Dirt sucked up by a pool robot collects in a basket that the owner lifts out and rinses.

Origin: middle of the inlet, at the height of the four pegs the basket stands on; x forward, z up, mm.
- Room: x -41 to 95, y ±112, corners 14. It comes out straight up.
- Pegs at x -23 and 79, y ±95.
- Inlet chimney: 28.5 x 164.5 outside, rising to z 10.
- A rubber flap, 1.5 thick, shuts the inlet from above. Three 2.9 mm screws with 9 mm washers hold it at x -22, y 0 and ±60, through 5.6 holes.
- A separate lid snaps in with two catches, 26 wide, at x 27, one in each side wall, their barbs 19 below the rim.
- Filter cloth is welded inside the walls.
- At least 3 litres; 0.5 kg of wet debris; 3.2 l/s outward. A blocked cloth may see 0.04 bar.
- Chlorine. 20,000 a year.

The basket is handled wet and often knocked out, so it is moulded in PP, which is tough and shrugs off chlorine. At 130.5 x 219 x 136 mm with 2 mm walls it holds about 3.3 litres; over the posts between its windows it measures 133.5 x 222 mm. One degree of taper helps it out of the mould and out of the robot.

All four walls are opened: two windows of 47 x 96 mm in each side and four of 42.5 x 96 in each end. Together they give about 500 cm², so the water passes at only 0.06 m/s.

In the floor, a sleeve slips over the chimney with nearly 0.4 mm a side and rises to z 30. Dirt can settle round it. Three posts behind it carry the flap on short collars, 0.2 mm lower than the rubber is thick.

The weak spot is the 6 mm posts between the windows. If they were as thin as the walls and the cloth blocked fully, the post in each side wall would see 0.004 x 53 x 96² / 12 over a section of 4 mm³, or 41 MPa, more than PP bears. The three posts in each end would see 37 MPa, and PP yields at about 30. So all eight posts are 4 mm thick. They stand outward, which keeps the inside flat for the cloth and leaves 1 mm to the room's sides, and they slope at top and bottom so as not to catch when the basket is lifted out. Their section is 16 mm³ and the stress 10 MPa, or 15 if their ends can turn. This sum takes the rim above them as firm, so a fully blocked cloth still needs testing before the basket is made.

CAD program (CadQuery, mm):

```python
"""Basket, drawn in its place in the robot: the brief's origin is at x -265, y 0, z 42 here."""

import math
import cadquery as cq

DRAFT = 1
FAR = 260  # beyond every piece, for cutters
PIN_DRAFT = 0.6  # of core pins and bores
PILOT = {2.9: 2.4, 3.5: 2.9, 4.2: 3.5}  # mouths of the cored holes for thread-forming screws
INLET = (-277, -253, 80, 6)
FLAP_T = 1.5
BASKET = (-303.5, -173, 109.5, 10)
BASKET_Z = (42, 178)
BASKET_WALL = 2
BASKET_DRAFT = 1
SLEEVE_Z = 72
MESH_Z = (52, 148)
POST_T = 4  # of the posts between the windows, which a blocked cloth would break at the wall's 2
FLAP_POSTS = [(-287, y) for y in (-60, 0, 60)]
FLAP_SEAT_Z, CATCH_Z, CATCH_W = SLEEVE_Z + FLAP_T - 0.2, BASKET_Z[1] - 19, 26


def slope(angle):
    return math.tan(math.radians(angle))


def stack(plan, *levels, plane="XY"):
    """A solid ruled through one rounded rectangle (x0, x1, half, radius) at several levels (height, inset)."""
    x0, x1, half, radius = plan
    sections = [
        cq.Sketch()
        .rect(x1 - x0 - 2 * inset, 2 * (half - inset))
        .vertices()
        .fillet(radius - inset)
        .moved(cq.Location(((x0 + x1) / 2, 0, z)))
        for z, inset in levels
    ]
    return cq.Workplane(plane).placeSketch(*sections).loft(ruled=True)


def prism(plan, start, end, draft=DRAFT, inset=0.0, plane="XY"):
    """The outline at the height start, drawn to the height end and narrowing by draft."""
    return stack(plan, (start, inset), (end, inset + abs(end - start) * slope(draft)), plane=plane)


def pegs(d, start, end, draft=DRAFT):
    """Round bosses or holes at the flap's posts: diameter d at the height start, narrowing by draft toward the height end."""
    length = abs(end - start)
    cone = cq.Solid.makeCone(
        d / 2,
        d / 2 - length * slope(draft),
        length,
        cq.Vector(0, 0, 0),
        cq.Vector(0, 0, math.copysign(1, end - start)),
    )
    return (
        cq.Workplane("XY", origin=(0, 0, start))
        .pushPoints(FLAP_POSTS)
        .eachpoint(lambda loc: cone.moved(loc), True)
    )


INLET_FLAP_HOLE = 5.6

low, top = BASKET_Z
middle = (BASKET[0] + BASKET[1]) / 2
mesh_middle, mesh_height = sum(MESH_Z) / 2, MESH_Z[1] - MESH_Z[0]


def basket_room(start=BASKET_Z[1] + 1):
    return prism(BASKET, start, low + BASKET_WALL, BASKET_DRAFT, BASKET_WALL - (start - top) * slope(BASKET_DRAFT))


def sleeve_bore():
    return stack(INLET, (low - 1, -4.9), (low + 1.8, -2.65), (SLEEVE_Z, -2.3))


def post_bars():
    """Bars through the basket that thicken the posts between its windows outward; they slope at top and bottom, so as not to catch on the way out."""
    (foot, head), out = MESH_Z, POST_T - BASKET_WALL
    levels = [(foot - 4, 0.5), (foot - 1, -out), (head + 1, -out), (head + 4, 0.5)]  # they end below the catches' slots
    body = stack(BASKET, *[(z, inset + (top - z) * slope(BASKET_DRAFT)) for z, inset in levels])
    bars = (
        cq.Workplane("XY", origin=(middle, 0, low))
        .rect(16, 2 * FAR)
        .extrude(top - low)
        .pushPoints([(0, y) for y in (-48.5, 0, 48.5)])
        .rect(BASKET[1] - BASKET[0] + 10, 16)
        .extrude(top - low)
    )
    return body.intersect(bars)


side_windows = (
    cq.Workplane("XZ", origin=(middle, 0, mesh_middle))
    .rarray(53, 1, 2, 1)
    .rect(47, mesh_height)
    .extrude(FAR, both=True)
    .edges("|Y")
    .fillet(3)
)
end_windows = (
    cq.Workplane("YZ", origin=(middle, 0, mesh_middle))
    .rarray(48.5, 1, 4, 1)
    .rect(42.5, mesh_height)
    .extrude(FAR, both=True)
    .edges("|X")
    .fillet(3)
)
screw_mouths = (
    cq.Workplane("XY", origin=(0, 0, SLEEVE_Z))
    .pushPoints(FLAP_POSTS)
    .circle(3.1 / 2)
    .extrude(FLAP_SEAT_Z - SLEEVE_Z)
)
catch_slot = prism(
    (middle - CATCH_W / 2 - 0.6, middle + CATCH_W / 2 + 0.6, 3.4, 0.5),
    BASKET[2] + 1,
    BASKET[2] - 4,
    plane="XZ",
).translate((0, 0, CATCH_Z - 3.1))

basket = (
    prism(BASKET, top, low, BASKET_DRAFT)
    .union(post_bars())  # the room takes their middles, and the windows trim them to the posts' width
    .cut(basket_room())
    .cut(side_windows)
    .cut(end_windows)
    .union(prism(INLET, low + 1, SLEEVE_Z, 0.6, -4.6))  # slips over the tub's chimney
    .union(pegs(8.4, low + 1, SLEEVE_Z, 0.6))
    .union(pegs(INLET_FLAP_HOLE - 0.2, SLEEVE_Z, FLAP_SEAT_Z))  # the washers bear on these collars
    .cut(sleeve_bore())
    .cut(screw_mouths)
    .cut(pegs(PILOT[2.9], SLEEVE_Z, SLEEVE_Z - 9, PIN_DRAFT))
    .cut(pegs(4.6, low, SLEEVE_Z - 11, PIN_DRAFT))
    .cut(catch_slot)  # the lid's catches are pressed in here
    .cut(catch_slot.mirror("XZ"))
)

result = basket
```
